A hand-turned tray must stop by itself every 90°. This part turns with the hub and gives a spring ball its four stops. Heights are from the thrust bearing's upper face.

- Hub seat: 71.06 mm js8, ending at a 75 mm shoulder at +5.6. The tray's weight, about 1,800 N, passes from this shoulder to the bearing washer, 70 x 95 mm.
- Ball: 10 mm, pushed up from below at 90 mm from the axis. Its free tip would stand at +3. The spring gives 50 N there and 110 N after 3.5 mm of travel.
- Stops: at 45° to the tray's arms. Each must hold at least 9.4 Nm, and the part must not slip on the hub.
- The bearing's cup below, 97 mm across, is open at the top. Chips and coolant fall on it.
- The ball runs on this part at every turn, lightly greased.
- Fitted after the frame is welded and painted. 1,000 needed a year.

The holding torque sets the seats. On the rim of an 8 mm hole the ball touches 4 mm out and 3 mm up from its centre, with about 64 N behind it. With friction of 0.15 that holds 10.6 Nm. A 6 mm hole would give only about 7 Nm.

The seats are drilled blind: 1.4 mm deep plus the drill's point, 3.8 mm in all. The tip of the 90° tool that chamfers their edges goes to 4.2 mm and leaves 1.4 mm of steel. So no chips or coolant fall through onto the ball and its grease. The bearing's cup ends 48.5 mm from the axis, well inside the seats, and the ring roofs it. Its 200 mm diameter leaves 10 mm outside the ball's track.

The blank is laser-cut from 42CrMo4 and faced on both sides to 5.6 mm, the height between bearing and shoulder. Nitrocarburising hardens the track and the seat edges against the ball. The bore is ground afterwards to 71 H6, which leaves 0.018 to 0.083 mm of interference on the hub. A 0.5 mm chamfer at the top of the bore clears the corner of the shoulder.

The part in build123d (millimetres):

```python
"""Index ring."""

import math
from build123d import *

CHAMFER = 0.5
RING_D = 200
RING_BORE = 71
RING_T = 5.6
INDEX_R, INDEX_ANGLE = 90, -45  # the ball's track, greased
INDEX_HOLE, INDEX_DEPTH, INDEX_EDGE, DRILL_POINT = 8, 1.4, 0.2, 118  # blind seats
UP = (Align.CENTER, Align.CENTER, Align.MIN)

tip = INDEX_HOLE / 2 / math.tan(math.radians(DRILL_POINT / 2))
with BuildPart() as ring:
    Cylinder(RING_D / 2, RING_T, align=UP)
    with Locations((0, 0, RING_T)):
        CounterSinkHole(RING_BORE / 2, RING_BORE / 2 + CHAMFER, counter_sink_angle=90)
    with Locations(Rot(X=180)), PolarLocations(INDEX_R, 4, INDEX_ANGLE):
        CounterSinkHole(INDEX_HOLE / 2, INDEX_HOLE / 2 + INDEX_EDGE, INDEX_DEPTH, counter_sink_angle=90)
    with Locations((0, 0, INDEX_DEPTH)), PolarLocations(INDEX_R, 4, INDEX_ANGLE):
        Cone(INDEX_HOLE / 2, 0, tip, align=UP, mode=Mode.SUBTRACT)

result = ring.part
```
